We need the ring that covers the joint between a prosthetic hand and its forearm socket. Take the wrist face as z = 0, with z toward the fingers.

The hand's wrist plate is a disc of 44 mm diameter from z = 0.3 to 3. An O-ring of 1 mm cord sits in its groove at z = 1.65 and stands out to 44.5 mm. Above the plate, the two hand covers end in a round neck of 42.8 mm, which starts to widen at z = 10.5. Below z = 0 is the socket's metal flange, 49 mm across. It turns against the hand, so don't touch it.

The ring goes on from the wrist end by hand and comes off the same way for service. It carries no load beyond knocks and a sleeve sliding over it. Expect sweat and skin contact. We build 400 a year.

The O-ring can hold the ring by friction, so the part needs no screw or clip. A bore of 44.1 mm squeezes the 1 mm cord by 0.2 mm on each side and still slides over the 44 mm plate. The upper inner edge goes on first, so it has a 0.5 mm chamfer to lead it over the O-ring.

It runs from z = 0.3, clear of the turning flange, to z = 10, just short of where the covers widen. That puts both covers' necks inside it.

The outside is 50.5 mm, slightly more than the flange. The 3.2 mm wall leaves enough for a 2 mm round at the top and 2.5 mm at the bottom, so a sleeve doesn't catch.

I turn it from black acetal. Sweat doesn't harm it, and the colour goes right through, so scratches stay dark.

CAD program (build123d, mm):

```python
"""Wrist collar."""

import math
from build123d import *

COLLAR_D = 50.5
COLLAR_H = 10
PLATE_D = 44


def outline(corners):
    """A face round (u, v, radius) circles, taken anticlockwise; radius 0 is a sharp corner, a negative one a hollow."""
    rings = [(Vector(c[0], c[1]), c[2] if len(c) > 2 else 0) for c in corners]
    lines = []
    for (a, ra), (b, rb) in zip(rings, rings[1:] + rings[:1]):
        out = (b - a).normalized().rotate(Axis.Z, -math.degrees(math.acos((ra - rb) / (b - a).length)))
        lines.append((a + out * ra, b + out * rb))
    edges = []
    for (a, b), (c, _) in zip(lines, lines[1:] + lines[:1]):
        edges.append(Edge.make_line(a, b))
        if (c - b).length > 1e-6:
            edges.append(Edge.make_tangent_arc(b, b - a, c))
    return Face(Wire(edges))


def turned(profile):
    """A solid of (radius, z) corners about Z."""
    return Solid.revolve(Plane.XZ * outline(profile), 360, Axis.Z)


WRIST_GAP = 0.3
COLLAR_BORE, COLLAR_ROUND, COLLAR_EDGE = PLATE_D + 0.1, 2, 2.5

r = COLLAR_D / 2
with BuildPart() as collar:
    add(turned([(COLLAR_BORE / 2, WRIST_GAP), (r - COLLAR_EDGE, WRIST_GAP + COLLAR_EDGE, COLLAR_EDGE), (r - COLLAR_ROUND, COLLAR_H - COLLAR_ROUND, COLLAR_ROUND),
                (COLLAR_BORE / 2 + 0.5, COLLAR_H), (COLLAR_BORE / 2, COLLAR_H - 0.5)]))

result = collar.part
```
